Each track of our snow blower runs round a beam with two upright side members, 96 mm apart inside. Design that member; we use 1,200 a year.

x is rearward, z up from the ground. Three cross tubes from the hull rest on the beam at z 125, at x 606, 783 and 1052. The front idler's M16 axle is at x 472, z 89 and must slide 15 mm forward and 33 back. The rear one is fixed at x 1135, z 89.

A bogie turns in a 32 mm boss at x 773, z 95. Its two roller axles lie 95 mm to each side and 16 mm lower, in 26 mm collars that pass under the member. The bogie must stop at 10 degrees either way.

Worst case, one front idler carries 1,600 N, shared by two members. The track's inner face is at z 34.

The member can stop the bogie by itself. At 10 degrees a roller's collar reaches z 108.7, so I cut a notch to that height over each axle, and no separate stop is needed.

The notch costs depth just where the beam bends. With the idler fully forward, 800 N x 149 mm gives 119 N m at the front tube and about 81 N m at the front end of the first notch. A straight top edge at z 125 would leave 16 mm of metal and about 370 MPa, beyond mild steel's 235. A crest up to z 138 leaves 29 mm and about 115 MPa. The crests fit between the cross tubes.

It is laser cut from 5 mm plate, which gives slot, notches and crests in one pass. The idler slot and axle hole are 16.5 mm wide, and the boss sits in a 32.3 mm hole for welding.

CAD program (CadQuery, mm):

```python
"""Beam side. The notches over the rollers' sleeves stop the bogie; a crest over each gives back some of the beam's depth."""

import math
import cadquery as cq

SIDES = (-1, 1)  # left, right
CLEAR = {3: 3.4, 4: 4.5, 5: 5.5, 6: 6.6, 8: 9, 10: 11, 12: 13, 16: 16.5}
FLOOR_LOW = 150
CROSS = 25
CARCASS = 14
LUG_H = 20
TRACK_IN = CARCASS + LUG_H
IDLER_D = 110
ROLLER_D = 90
FRONT_IDLER, REAR_IDLER = (472, TRACK_IN + IDLER_D / 2), (1135, TRACK_IN + IDLER_D / 2)
BOGIE, BOGIE_ARM, BOGIE_SWING = (773, 95), 95, 10
ROLLER_Z = TRACK_IN + ROLLER_D / 2
BEAM_T = 5
BEAM_LOW = 60
BEAM_TOP = FLOOR_LOW - CROSS
BEAM_CREST = 138
AXLE = 16
COLLAR_D = 26
TAKE_UP = 15
LET_OFF = 33


def outline(plane, *corners):
    """A polygon; a corner (x, y, r) is rounded with r."""
    path = cq.Workplane(plane)
    for i, (x, y, radius) in enumerate(corners):
        p = cq.Vector(x, y)
        u = (cq.Vector(*corners[i - 1][:2]) - p).normalized()
        v = (cq.Vector(*corners[(i + 1) % len(corners)][:2]) - p).normalized()
        half = u.getAngle(v) / 2
        leg = radius / math.tan(half)
        start, end = p + u * leg, p + v * leg
        middle = p + (u + v).normalized() * (radius / math.sin(half) - radius)
        path = path.lineTo(start.x, start.y) if i else path.moveTo(start.x, start.y)
        path = path.threePointArc((middle.x, middle.y), (end.x, end.y))
    return path.close()


ROLLERS = [(BOGIE[0] + s * BOGIE_ARM, ROLLER_Z) for s in SIDES]
SLEEVE_STOP = BOGIE[1] + BOGIE_ARM * math.sin(math.radians(BOGIE_SWING)) - (BOGIE[1] - ROLLER_Z) * math.cos(math.radians(BOGIE_SWING)) + COLLAR_D / 2

nose, tail = FRONT_IDLER[0] - TAKE_UP - 23, REAR_IDLER[0] + 20
notches = [corner for x, _ in ROLLERS for corner in ((x - 58, BEAM_LOW, 6), (x - 20, SLEEVE_STOP, 10), (x + 20, SLEEVE_STOP, 10), (x + 52, BEAM_LOW, 6))]
crests = [(x + dx, z, 12) for x, _ in ROLLERS[::-1] for dx, z in ((45, BEAM_TOP), (22, BEAM_CREST), (-22, BEAM_CREST), (-45, BEAM_TOP))]

bar = (
    outline("XZ", (nose, BEAM_LOW, 30), *notches, (tail, BEAM_LOW + 4, 26), (tail, BEAM_TOP, 8), *crests, (nose, BEAM_TOP, 30))
    .pushPoints([(FRONT_IDLER[0] + (LET_OFF - TAKE_UP) / 2, FRONT_IDLER[1])])
    .slot2D(TAKE_UP + LET_OFF + CLEAR[AXLE], CLEAR[AXLE])
    .pushPoints([REAR_IDLER])
    .circle(CLEAR[AXLE] / 2)
    .pushPoints([BOGIE])
    .circle(32.3 / 2)
    .extrude(BEAM_T / 2, both=True)
)

result = bar
```
